Customers pull this battery out of their drone with thumb and finger, and your part is the case's upper half, with the catch. Origin at the middle of the case's front lower edge, y toward the tail, z up, mm.

The ABS tray is 30.2 x 62.6, walls 0.9, top edge z 6.8. Four of its tongues, 1.4 high, reach out to x ±14.1 at y 27.5 and 53.5. Its back wall rises to z 10.05 between x ±6.2, to stop the catch. A finger tongue below ends at y 72.

The tunnel's roof is at z 13.8, 1.0 thick, with a window 7 wide from y 55.5 to 59.9 to hold the pack by. The drone's tail ends at y 63.

Inside, a board's top at z 5.2 needs holding down near (±12.6, 5). Its charge lamp at (4.9, 10.85) must be seen. Sockets at the front, x -6.2 and 6.8, 8 and 9 wide, reach z 8.5. The cell's top is at z 7.9.

Make it last for daily swaps; 200,000 a year.

The catch can be part of the lid if the plastic bends far enough. ABS does, and one injection moulding then gives lid, latch and barb, with 0.9 mm walls and its top at z 13.55.

Two slots free a tongue 11 mm wide and 2.0 mm thick from y 46.5 to a ridged thumb tab at y 72. Its barb stands 1.05 mm high and catches 0.8 mm in the roof's window; a ramp ducks it on the way in. With a stiff root, about 8 N at the tab frees it, and the root then sees 8 x 24.6/7.3 = 27 MPa. The way in bends it harder, because the roof presses on the barb itself, 12.4 mm from the root: with ABS at 2300 MPa and the root again taken as stiff, 1.5 x 2300 x 2.0 x 0.8/12.4² = 36 MPa, not far under its yield of about 40. Thumb force and life are to be tested. A rib 2.6 mm deep carries that root to the side walls and keeps it from sinking. It hardly keeps it from twisting: alone, its two free lengths of 8.7 mm, with a torsion constant of about 1 mm⁴ and a shear modulus of 850 MPa, would turn by 197 x 8.7/(2 x 850 x 1) = 1 rad under the thumb's 8 x 24.6 = 197 N mm. The thin skin must take the rest and gives too, so the tab will yield well below 8 N, and the skin just ahead of the root is to be watched in the tests.

Two ribs reach down to the board. Three more dip behind the tray's end walls and locate the lid lengthwise for welding. For ultrasonic welding the lid's lower edge carries a pointed bead, 0.4 mm wide and 0.3 high, which melts into the tray; a flat edge would spread the vibration over its whole 0.9 mm and melt late and unevenly. The bead stops 0.3 mm short of the sockets' notches and 0.23 mm short of the catch's opening, to keep the melt out of them. A 1.8 mm hole shows the lamp, and the front is notched for the sockets.

The part in FreeCAD (millimetres):

```python
"""Battery lid. Its origin is the drone's: against the brief's datum, y is 4.0 less here and z 11.2 more."""

import math
import FreeCAD as App
import Part
from FreeCAD import Vector

WALL, THIN = 1.0, 0.9
DRAFT = math.tan(math.radians(0.6))
BATTERY_X, BATTERY_Y, BATTERY_Z, BATTERY_SEAM, CASE_WALL = 15.1, (-4.0, 58.6), (11.2, 24.75), 18.0, THIN
LATCH = (5.5, 42.5, 68.0)
LATCH_T = 2.0
BARB_Y = 55.5
BARB_H = 1.05
GRIP_RIDGE = 1.0
CHARGE_LAMP, LAMP_HOLE = (4.9, 6.85), 1.8
CONTACT = (-6.2, -7.5)
USB_X = 6.8
NOTCH_H = 1.8
BEAD_ROOT, BEAD_TIP, BEAD_H, BEAD_GAP = 0.4, 0.05, 0.3, 0.3  # the weld's bead: widths, height, and how far it stops short of openings, less the draft at the catch's
BOARD_T = 0.8
PACK_Z = 15.6


def oblong(half_width, front, back, r=0.0, x=0.0):
    return [(x - half_width, front, r), (x + half_width, front, r), (x + half_width, back, r), (x - half_width, back, r)]


def inset(points, by):
    """An anticlockwise outline with each side moved inward."""
    moved = []
    for a, b, c in zip([points[-1], *points], points, [*points[1:], points[0]]):
        m, n = (Vector(p[1] - q[1], q[0] - p[0], 0).normalize() for p, q in ((a, b), (b, c)))
        shift = (m + n) * (by / (1 + m.dot(n)))
        radius = b[2] if len(b) > 2 else 0
        moved.append((b[0] + shift.x, b[1] + shift.y, radius and max(radius - math.copysign(1, m.cross(n).z) * by, 0.3)))
    return moved


def sketch(points, z=0.0):
    """The face inside an outline, with its corners rounded, at height z."""
    corners = []
    for a, b, c in zip([points[-1], *points], points, [*points[1:], points[0]]):
        at = Vector(b[0], b[1], z)
        back, on = Vector(a[0], a[1], z) - at, Vector(c[0], c[1], z) - at
        half = back.getAngle(on) / 2
        if len(b) < 3 or not b[2] or half > 1.569:
            corners.append([at])
            continue
        run = min(b[2] / math.tan(half), 0.47 * back.Length, 0.47 * on.Length)
        sag = run * math.tan(half) * (1 / math.sin(half) - 1)
        back.normalize()
        on.normalize()
        corners.append([at + back * run, at + (back + on).normalize() * sag, at + on * run])
    edges = []
    for this, following in zip(corners, [*corners[1:], corners[0]]):
        if len(this) == 3:
            edges.append(Part.Arc(*this).toShape())
        edges.append(Part.LineSegment(this[-1], following[0]).toShape())
    return Part.Face(Part.Wire(edges))


def prism(points, z0, z1, in0=0.0, in1=0.0):
    """The outline raised from z0 to z1, drawn in by in0 at the start and by in1 at the end."""
    start = sketch(inset(points, in0), z0)
    if in0 == in1:
        return start.extrude(Vector(0, 0, z1 - z0))
    return Part.makeLoft([start.OuterWire, sketch(inset(points, in1), z1).OuterWire], True, True)


def rib(a, b, root, tip, thickness=WALL):
    """A drafted rib from a to b."""
    a, b = Vector(*a, 0), Vector(*b, 0)
    across = (b - a).normalize().cross(Vector(0, 0, -1)) * (thickness / 2)
    corners = [(p.x, p.y) for p in (a - across, b - across, b + across, a + across)]
    return prism(corners, root, tip, -DRAFT * abs(tip - root), 0)


def case_outline():
    return oblong(BATTERY_X, *BATTERY_Y, 1.6)


def case_notches():
    """For the blade socket, and for a USB-C receptacle (shell 8.94 x 3.26)."""
    return [oblong(half, BATTERY_Y[0] - 1, BATTERY_Y[0] + 1.5, 0, x) for x, half in ((CONTACT[0], 4.15), (USB_X, 4.75))]


def case_half(far):
    """A half of the battery case from its seam to the far face."""
    way = math.copysign(1, far - BATTERY_SEAM)
    lean = DRAFT * abs(far - BATTERY_SEAM)
    sections = [sketch(case_outline(), BATTERY_SEAM), sketch(inset(case_outline(), lean), far - 0.4 * way), sketch(inset(case_outline(), lean + 0.4), far)]
    case = Part.makeLoft([s.OuterWire for s in sections], True, True)
    case = case.cut(prism(case_outline(), BATTERY_SEAM, far - way * CASE_WALL, CASE_WALL, CASE_WALL + lean))
    for notch in case_notches():
        case = case.cut(prism(notch, BATTERY_SEAM, BATTERY_SEAM + way * NOTCH_H))
    return case


def latch_outline(start):
    half, _, tip = LATCH
    return [(-half, start), (half, start), (half, tip, 1.5), (-half, tip, 1.5)]


def latch_slot():
    half, root, _ = LATCH
    slot = prism(oblong(half + 1, BATTERY_Y[1] - 1.5, BATTERY_Y[1] + 1), BATTERY_SEAM - 0.1, BATTERY_Z[1] + 0.1, -DRAFT * 7, 0)
    for x in (half + 0.5, -half - 0.5):
        slot = slot.fuse(prism(oblong(0.5, root, BATTERY_Y[1] + 1, 0.45, x), BATTERY_Z[1] - CASE_WALL - 0.1, BATTERY_Z[1] + 0.1))
    return slot


def weld_bead():
    """A pointed bead along the middle of the seam, which melts into the tray."""
    middle, low = CASE_WALL / 2, BATTERY_SEAM - BEAD_H
    bead = prism(case_outline(), BATTERY_SEAM, low, middle - BEAD_ROOT / 2, middle - BEAD_TIP / 2)
    bead = bead.cut(prism(case_outline(), BATTERY_SEAM, low, middle + BEAD_ROOT / 2, middle + BEAD_TIP / 2))
    for opening in (*case_notches(), oblong(LATCH[0] + 1, BATTERY_Y[1] - 1.5, BATTERY_Y[1] + 1)):
        bead = bead.cut(prism(opening, BATTERY_SEAM - 1, BATTERY_SEAM + 1, -BEAD_GAP, -BEAD_GAP))
    return bead


half, root, tip = LATCH
top, under = BATTERY_Z[1], BATTERY_Z[1] - CASE_WALL
lid = case_half(top).cut(latch_slot())
lid = lid.fuse(prism(latch_outline(root - 2.5), top - LATCH_T, top))  # the latch with its thumb tab
lid = lid.fuse(rib((0.5 - BATTERY_X, root - 1.2), (BATTERY_X - 0.5, root - 1.2), under, under - 2.6))  # carries the latch's root to the walls
lid = lid.fuse(rib((1 - half, tip - 0.9), (half - 1, tip - 0.9), top, top + GRIP_RIDGE))
barb = [(BARB_Y - 3.2, top), (BARB_Y, top), (BARB_Y, top + BARB_H), (BARB_Y - 0.6, top + BARB_H), (BARB_Y - 3.2, top)]
lid = lid.fuse(Part.Face(Part.makePolygon([Vector(-3, y, z) for y, z in barb])).extrude(Vector(6, 0, 0)))
lid = lid.cut(Part.makeCylinder(LAMP_HOLE / 2, top - under, Vector(*CHARGE_LAMP, under)))  # the charge lamp shows through this
for side in (1, -1):  # these hold the board down
    lid = lid.fuse(rib((side * 12.6, 0.2), (side * 12.6, 1.8), under, PACK_Z + BOARD_T))
for x, wall, inward in ((0, BATTERY_Y[0], 1), (10, BATTERY_Y[1], -1), (-10, BATTERY_Y[1], -1)):  # these locate it lengthwise
    lid = lid.fuse(rib((x, wall + 0.6 * inward), (x, wall + 2.2 * inward), under, BATTERY_SEAM))
    lid = lid.fuse(rib((x, wall + (CASE_WALL + 0.1) * inward), (x, wall + 2.2 * inward), BATTERY_SEAM, BATTERY_SEAM - 1.2))
lid = lid.fuse(weld_bead())

result = lid.removeSplitter()
Part.show(result)
```
